Background: a low tug drives on two 150 mm wheels, each on the end of a keyed axle. The hub carries a moulded tyre, 50 wide and 6 thick. Distances run outward from the tyre's inboard face.

Requirements:
- Axle: 20 diameter, ending at 54, with a key 6 wide from 34 to 52 that stands 2.5 proud. A spacer on the axle ends at 33.
- An M8 screw with a 34 mm washer, 12 high together, must clamp the hub against that spacer.
- A fixed bearing housing reaches in from inboard: 54 diameter as far as 29, with screw heads over 80 diameter as far as 5.
- A body cover stands at 73.8.
- Torque 25 N m at peak, 405 N wheel load, 243 N side grip.
- The tyre must not creep sideways.
- 400 a year.

The bearing housing reaches under the tyre, so the hub has to be a dish. I turn it from 6061-T6 bar: a 138 mm rim, hollowed to 112 mm for 33 mm of its depth, which clears the housing's end by 4 mm. The web behind is 17 mm thick, and six 22 mm holes take about 100 g out of it.

The bore needs length for the key, so a 44 mm boss runs out to 57. That is 3 mm past the axle's end, so the washer clamps the hub and not the axle. With the screw the stack ends at 69, inside the cover.

At 25 N m the key pushes with 2,500 N on 2.5 x 12 mm of straight flank, or 83 MPa, which this alloy takes. The keyway is broached. Two grooves round the rim, 6 mm wide and 1 mm deep, lock the moulded tyre against side grip.

The part in build123d (millimetres):

```python
"""Wheel hub. Dished, so that the tread runs over the outer bearing."""

import math
from build123d import *

WHEEL_D = 150
WHEEL_W = 50
TREAD = 6
TREAD_KEYS, TREAD_KEY_W, TREAD_KEY_DEEP = (14, 36), 6, 1  # grooves in the rim that the tread is moulded into
RIM_D, DISH_D, DISH_DEEP, HUB_D, HUB_L = WHEEL_D - 2 * TREAD, 112, 33, 44, 57
HUB_HOLES, HUB_HOLE_D, HUB_HOLE_PCD = 6, 22, 78
BEARING_BORE = 20
KEY_W = 6
KEYWAY_TOP = 12.8
DOWN = (Align.CENTER, Align.CENTER, Align.MAX)
CUT = Mode.SUBTRACT


def sin(degrees):
    return math.sin(math.radians(degrees))


def cos(degrees):
    return math.cos(math.radians(degrees))


def ring_of(pcd, count, start=45):
    return [(pcd / 2 * cos(start + k * 360 / count), pcd / 2 * sin(start + k * 360 / count)) for k in range(count)]


def half_section(profile):
    """The sketch of a turned piece, from (diameter, z) corners."""
    with BuildSketch(Plane.XZ) as sketch:
        Polygon(*[(d / 2, z) for d, z in profile], align=None)
    return sketch.sketch


def drill(places, d, depth):
    """Flat-bottomed holes in the part at hand, down each place's z axis."""
    with Locations(*places):
        Cylinder(d / 2, depth, align=DOWN, mode=CUT)


HUB_PROFILE = [(DISH_D + 2, 0), (RIM_D, 0), (RIM_D, WHEEL_W), (HUB_D, WHEEL_W), (HUB_D, HUB_L - 1), (HUB_D - 2, HUB_L),
               (BEARING_BORE + 1, HUB_L), (BEARING_BORE, HUB_L - 0.5), (BEARING_BORE, DISH_DEEP + 0.5), (BEARING_BORE + 1, DISH_DEEP),
               (DISH_D, DISH_DEEP), (DISH_D, 1)]


def tread_keys(mode):
    """The rings by which the tread sits in the rim, added to or cut from the part at hand."""
    for z in TREAD_KEYS:
        with BuildSketch(Plane.XZ) as ring:
            with Locations((RIM_D / 2, z)):
                Rectangle(2 * TREAD_KEY_DEEP, TREAD_KEY_W)
        revolve(ring.sketch, Axis.Z, mode=mode)


with BuildPart() as hub:
    revolve(half_section(HUB_PROFILE), Axis.Z)
    tread_keys(CUT)
    drill([(x, y, WHEEL_W) for x, y in ring_of(HUB_HOLE_PCD, HUB_HOLES, 30)], HUB_HOLE_D, WHEEL_W - DISH_DEEP)
    with Locations((0, 0, DISH_DEEP)):
        Box(KEYWAY_TOP, KEY_W, HUB_L - DISH_DEEP, align=(Align.MIN, Align.CENTER, Align.MIN), mode=CUT)

result = hub.part
```
